Inside a small humanoid robot's head, one part has to join the neck to the camera, the microphones and the head's front shell. All sizes are from the neck's nodding axis: x sideways, y rearward, z up.

- The neck ends in two separate fork halves with tops at z = 36 and M3 threads at x = ±16, y = -10 and 14. They must be tied together.
- The camera weighs 160 g. Its top is at z = 107, with M3 threads at x = ±29, y = -42. Its back is at y = -25, and its lead leaves there at z = 88.
- A microphone board sits 30 mm above the camera's top on three spacers, at (0, -46) and (±17, -34).
- The front shell has screw bosses ending at y = -23, at x = ±26, z = 52 and 68.

The nodding servo can apply 6 N m. The yearly need is 500.

The faces to be joined are two level ones and an upright one between them, which is a Z. One strip of sheet with two bends makes it, cut by laser from 2.5 mm 5052, an alloy that bends well at an inside radius equal to its thickness.

The foot lies across both fork halves and ties them with four screws. The riser's front face is at y = -23, right against the shell's bosses and 2 mm behind the camera. The camera hangs under the shelf, so its threads are reached from above before the microphone board goes on.

The strip is 72 mm wide. A 16 mm hole in the riser passes the camera's lead with its plug and leaves 56 mm. Even if all of the servo's 6 N m bent the riser there, 6,000 / (56 x 2.5² / 6) gives 103 MPa, well below the alloy's yield. Three 4.2 mm holes take press-in spacers, so no nuts are needed under the board.

CAD program (build123d, mm):

```python
"""Head bracket. A Z of sheet: its foot joins the fork's halves, the camera hangs under its shelf."""

import math
from build123d import *

STANDOFF_D = 4.2
FORK_TOP = 36
FORK_SCREWS = [(16, -10), (16, 14)]
FACE_Y = -58
CAMERA = (175, 33, 30)
CAMERA_Z = 92
CAMERA_LEAD = (16, 88)
BRACKET_T, BRACKET_HALF, BRACKET_SCREWS, CAMERA_SCREWS = 2.5, 36, [(x, z) for x in (-26, 26) for z in (52, 68)], [(-29, -42), (29, -42)]
MIC_SCREWS = [(0, -46), (-17, -34), (17, -34)]
WAYS = {"+X": (1, 0, 0), "-X": (-1, 0, 0), "+Y": (0, 1, 0), "-Y": (0, -1, 0), "+Z": (0, 0, 1), "-Z": (0, 0, -1)}


def spots(way, level, points=((0, 0),)):
    """Places on the plane square to way at that coordinate, each with its z along way and its y upward (rearward on level planes). Points are the two other coordinates."""
    z, up = Vector(WAYS[way]), Vector(0, 1, 0) if way[1] == "Z" else Vector(0, 0, 1)
    origin = {"X": lambda a, b: (level, a, b), "Y": lambda a, b: (a, level, b), "Z": lambda a, b: (a, b, level)}[way[1]]
    return [Location(Plane(origin(*p), x_dir=up.cross(z), z_dir=z)) for p in points]


def spun(profile):
    """The solid of revolution of (r, z) points about z."""
    return Solid.revolve(Face(Wire.make_polygon([(r, 0, z) for r, z in profile])), 360, Axis.Z)


def cut(solid, places=(Location(),)):
    add([place * solid for place in places], mode=Mode.SUBTRACT)


def bore(places, d, depth, lead=0, above=0):
    """A plain hole below each place, with a lead-in chamfer or running on above it."""
    mouth = [(d / 2, -lead), (d / 2 + lead, 0)] if lead else [(d / 2, above)]
    cut(spun([(0, -depth), (d / 2, -depth), *mouth, (0, above)]), places)


def prism(sketch, axis, low, high, mode=Mode.ADD, taper=0):
    """Extrudes a sketch between two coordinates. Its x and y are (y, z) for "X", (x, z) for "Y" and (x, y) for "Z"."""
    plane, way = {"X": (Plane.YZ.offset(low), 1), "Y": (Plane.XZ.offset(-low), -1), "Z": (Plane.XY.offset(low), 1)}[axis]
    return extrude(plane.location * sketch, way * (high - low), dir=plane.z_dir, mode=mode, taper=taper)


RISER_Y, SHELF_Z, BRACKET_ENDS = FACE_Y + CAMERA[1] + 2, CAMERA_Z + CAMERA[2] / 2, (-52, 22)
FORK_HOLES = [(s * x, y) for x, y in FORK_SCREWS for s in (-1, 1)]

t, y, (front, rear) = BRACKET_T, RISER_Y, BRACKET_ENDS
with BuildPart() as bracket:
    with BuildSketch() as side:
        Polygon((rear, FORK_TOP), (rear, FORK_TOP + t), (y + t, FORK_TOP + t), (y + t, SHELF_Z + t), (front, SHELF_Z + t), (front, SHELF_Z), (y, SHELF_Z), (y, FORK_TOP), align=None)
        for corner, r in (((y + t, FORK_TOP + t), t), ((y, FORK_TOP), 2 * t), ((y, SHELF_Z), t), ((y + t, SHELF_Z + t), 2 * t)):
            fillet([v for v in side.vertices() if math.dist((v.X, v.Y), corner) < 1e-6], r)
    prism(side.sketch, "X", -BRACKET_HALF, BRACKET_HALF)
    bore(spots("+Z", FORK_TOP + t, FORK_HOLES) + spots("+Z", SHELF_Z + t, CAMERA_SCREWS) + spots("+Y", y + t, BRACKET_SCREWS), 3.4, t)
    bore(spots("+Z", SHELF_Z + t, MIC_SCREWS), STANDOFF_D, t)
    bore(spots("+Y", y + t, [(0, CAMERA_LEAD[1])]), CAMERA_LEAD[0], t)

result = bracket.part
```
